Background: a high-pressure water pipe runs down between two upright cheeks under a drone. Spacers hold the cheeks apart, and a pair of them also steadies the pipe, one from above and one from below.

- Datum: the left cheek's inner face, on the spacer's axis. The right cheek is 46.5 mm away. Both have 3.4 mm holes there.
- The pipe is 9.525 mm in diameter and crosses at right angles, 15.5 mm from the datum. Its axis passes 7.67 mm from the spacer's axis.
- The pipe must not wander sideways. Its upper end is fixed elsewhere, and a short hose of about 0.15 kg hangs on the lower one. Allow 20 N on a spacer for shaking.
- A third spacer stands clear of the pipe and should be the same part.
- Three an aircraft, 600 a year, in a wet place.

Turned from 7.938 mm bar, the spacer is 46.5 mm long with an M3 thread in each end, so plain screws through the cheeks hold it.

A groove steadies the pipe. It is 6 mm wide, centred 15.5 mm from the left end, and 5.6 mm in diameter at its floor. At the given distance the pipe rests on the groove's two edges and clears the floor by 0.1 mm. Two edges hold it sideways, which a smooth bar could not do.

The threads are 8 mm deep and their drill stops at 9.5 mm. The groove starts at 12.5 mm, so its waist is solid. There 20 N bends it with 207 N mm, which is 12 MPa, little for 6061. The third spacer has the groove too and does not use it; one part is simpler to stock than two.

The model, in OpenSCAD:

```openscad
// Cheek spacer.

$fn = 96;

M3_PITCH = 0.5;
SMALL_THREAD = 8;  // depth of the mount's blind M3 holes
CHEEK_X = [-15.5, 31];  // inner faces
SPACER_D = 7.938;
SPACER_GROOVE = [5.6, 6];  // diameter, width: holds the feed pipe sideways
eps = 0.01;

// Blind tapped hole, down from the origin; the tap drill goes three pitches deeper.
module tapped(d, pitch, depth) {
    translate([0, 0, -depth])
        cylinder(d = d, h = depth + eps);
    translate([0, 0, -depth - 3 * pitch])
        cylinder(d = d - pitch, h = depth + 3 * pitch + eps);
}

module ring(bore, outside, length) {
    difference() {
        cylinder(d = outside, h = length);
        translate([0, 0, -eps])
            cylinder(d = bore, h = length + 2 * eps);
    }
}

module stop_pin() {
    length = CHEEK_X[1] - CHEEK_X[0];
    difference() {
        cylinder(d = SPACER_D, h = length);
        mirror([0, 0, 1])
            tapped(3, M3_PITCH, SMALL_THREAD);
        translate([0, 0, length])
            tapped(3, M3_PITCH, SMALL_THREAD);
    }
}

module spacer() {
    difference() {
        stop_pin();
        translate([0, 0, -CHEEK_X[0] - SPACER_GROOVE[1] / 2])
            ring(SPACER_GROOVE[0], 2 * SPACER_D, SPACER_GROOVE[1]);
    }
}

spacer();
```
